Each end of an air cylinder needs a soft stop for the piston, so we use 10,000 a year. Datum is the flat floor of the seat in the cap. The seat is 33 mm across, with an undercut 34 mm across and 1 mm high at the floor. The piston's flat face, 35 mm across, should first touch at 2.5 mm; metal stops it at 1.7 mm. Keep the middle open to at least 23.5 mm across for a nut and an air hole. The stop must take 0.43 J while 1,127 N keeps pushing. When the piston sets off again, air from the middle has to reach its face at once. Temperatures run from -20 to 80 °C, in greasy air. It must stay in place without tools or glue, and a fitter must be able to replace it.

Only 0.8 mm is available to stop the piston, so the material has to be stiff and springy. I choose TPU of 95 Shore A, injection moulded. At an estimated 5.2 kN/mm, 0.43 J with 1,127 N behind it squeezes the buffer by 0.68 mm. That is to be tested.

The rim is 33.8 mm across and 0.8 mm thick. It snaps 0.4 mm a side under the seat's edge, and can be prised out again. The body above is 32.6 mm across, with a 24 mm bore.

Six gaps, 3 mm wide and 1 mm deep, divide the top into pads. Air passes through them to the piston's face while the piston still rests on the pads. About 276 mm² of pad remains, so the peak force of 3.5 kN makes 13 MPa.

The back is flat and the walls have 5° of draft. One mould half therefore holds the whole shape, and the mould parts at the back.

The part in CadQuery (millimetres):

```python
"""Buffer. A rim that snaps into the cap, and pads with air gaps between them."""

import math
import cadquery as cq

LEAD_ANGLE = 30  # default angle of rise(); the buffer's walls use BUFFER_DRAFT instead
SEAT_D = 33
UNDERCUT_D, UNDERCUT_W = 34, 1
BUFFER_ID, BUFFER_T = 24, 2.5
BUFFER_RIM_D, BUFFER_RIM_T = UNDERCUT_D - 0.2, UNDERCUT_W - 0.2
BUFFER_PAD_D = SEAT_D - 0.4
BUFFER_PADS, BUFFER_GAP, BUFFER_GAP_DEPTH = 6, 3, 1
BUFFER_DRAFT = 5


def rise(length, angle=LEAD_ANGLE):
    """How far a slope of that length and angle stands off the axis."""
    return length * math.tan(math.radians(angle))


def half_section(*corners):
    """Half of a round piece's section, from its corners as (diameter, z)."""
    return cq.Workplane("XZ").polyline([(d / 2, z) for d, z in corners]).close()


pad_h = BUFFER_T - BUFFER_RIM_T
buffer = half_section(
    (BUFFER_ID, 0),
    (BUFFER_RIM_D, 0),
    (BUFFER_RIM_D - 2 * rise(BUFFER_RIM_T, BUFFER_DRAFT), BUFFER_RIM_T),
    (BUFFER_PAD_D, BUFFER_RIM_T),
    (BUFFER_PAD_D - 2 * rise(pad_h, BUFFER_DRAFT), BUFFER_T),
    (BUFFER_ID + 2 * rise(BUFFER_T, BUFFER_DRAFT), BUFFER_T),
).revolve(360, (0, 0, 0), (0, 1, 0))

gaps = (
    cq.Workplane("XY")
    .workplane(offset=BUFFER_T - BUFFER_GAP_DEPTH)
    .polarArray(BUFFER_PAD_D / 2, 0, 360, BUFFER_PADS)
    .rect(BUFFER_PAD_D / 2, BUFFER_GAP)
    .extrude(BUFFER_GAP_DEPTH, taper=-BUFFER_DRAFT)
)

result = buffer.cut(gaps)
```
